A small electric motor drives each rotor of a toy quadcopter through one pair of spur gears. Design the gear on the motor's shaft. Distances are from the motor's front face, along the shaft.

- Shaft: 1.0 mm, lightly knurled, 5 mm long. A nose 3 mm across stands 0.5 mm proud at its root.
- Mating wheel: 54 teeth, module 0.3, 20 degrees, profile shift -0.3, from 1.5 to 3.1 mm, on an axis 9.5 mm away.
- Reduction: 6 to 1.
- Motor torque: 1.8 mN m at most; speed 27,000 rpm.
- It runs dry, is fitted with a hand press, and must always end up at the same depth.
- 400,000 a year.

Six to one against 54 teeth means 9 teeth. So few would be undercut and thin at the root, so I shift the profile outward by 0.3, the opposite of the wheel's shift. That leaves 0.58 mm of plastic between bore and tooth root.

The tooth force is 1.8 / 1.35 = 1.3 N, which moulded nylon can carry. PA6 also runs dry.

The bore is 0.96 mm, a press fit on the 1.0 mm knurled shaft. Its far end is shut by 0.85 mm of plastic, so pressing stops when the shaft's end meets it, and every pinion sits at the same depth. The mould is fed at that shut end, in line with the axis.

The teeth run the whole 4.75 mm length. They cover the wheel with room on both sides and stop 0.6 mm short of the motor's nose.

The model, in FreeCAD:

```python
"""Pinion, on the z axis. The motor's front face lies on z = 15.5 and its shaft points to -z."""

import math
import FreeCAD as App
import Part
from FreeCAD import Vector

GRIP = 0.04  # a small plastic seat is this much tight
MODULE = 0.3
PINION_TEETH = 9
SHIFT = 0.3
BACKLASH = 0.03
MOTOR_SHAFT = 1.0
MOTOR_SHAFT_OUT = 5
MOTOR_Z = 15.5
PINION_TOP_Z, HUB_END = 14.4, 0.85


def pin(d, z0, z1):
    """A straight round between two heights."""
    return Part.makeCylinder(d / 2, abs(z1 - z0), Vector(0, 0, min(z0, z1)))


def gear_outline(teeth, shift):
    """Involute teeth, 20 degrees, with one tooth on +x."""
    pressure = math.radians(20)
    pitch = MODULE * teeth / 2
    base, root, tip = pitch * math.cos(pressure), pitch - MODULE * (1.25 - shift), pitch + MODULE * (1 + shift)
    involute = lambda a: math.tan(a) - a
    half = lambda r: (MODULE * (math.pi / 2 + 2 * shift * math.tan(pressure)) - BACKLASH / 2) / (2 * pitch) + involute(pressure) - involute(math.acos(min(base / r, 1)))
    at = lambda r, a: Vector(r * math.cos(a), r * math.sin(a), 0)
    start, step = max(root, base), 2 * math.pi / teeth
    radii, edges = (start, (start + tip) / 2, tip), []
    for k in range(teeth):
        rising, falling = [at(r, k * step - half(r)) for r in radii], [at(r, k * step + half(r)) for r in reversed(radii)]
        gap = [at(root, k * step + half(start)), at(root, (k + 1) * step - half(start))]
        gap = [falling[-1], *gap, at(start, (k + 1) * step - half(start))] if root < base else gap
        edges += [Part.Arc(*rising).toShape(), Part.makeLine(rising[-1], falling[0]), Part.Arc(*falling).toShape()]
        edges += [Part.makeLine(a, b) for a, b in zip(gap, gap[1:])]
    return Part.Face(Part.Wire(edges))


shaft_end = MOTOR_Z - MOTOR_SHAFT_OUT
outline = gear_outline(PINION_TEETH, SHIFT)
outline.Placement = App.Placement(Vector(0, 0, shaft_end - HUB_END), App.Rotation(Vector(0, 0, 1), 180))
pinion = outline.extrude(Vector(0, 0, PINION_TOP_Z - shaft_end + HUB_END))
pinion = pinion.cut(pin(MOTOR_SHAFT - GRIP, shaft_end, PINION_TOP_Z))
pinion = pinion.cut(Part.makeCone(MOTOR_SHAFT / 2 - GRIP, MOTOR_SHAFT / 2 + 0.12, 0.3, Vector(0, 0, PINION_TOP_Z - 0.3)))

result = pinion
Part.show(result)
```
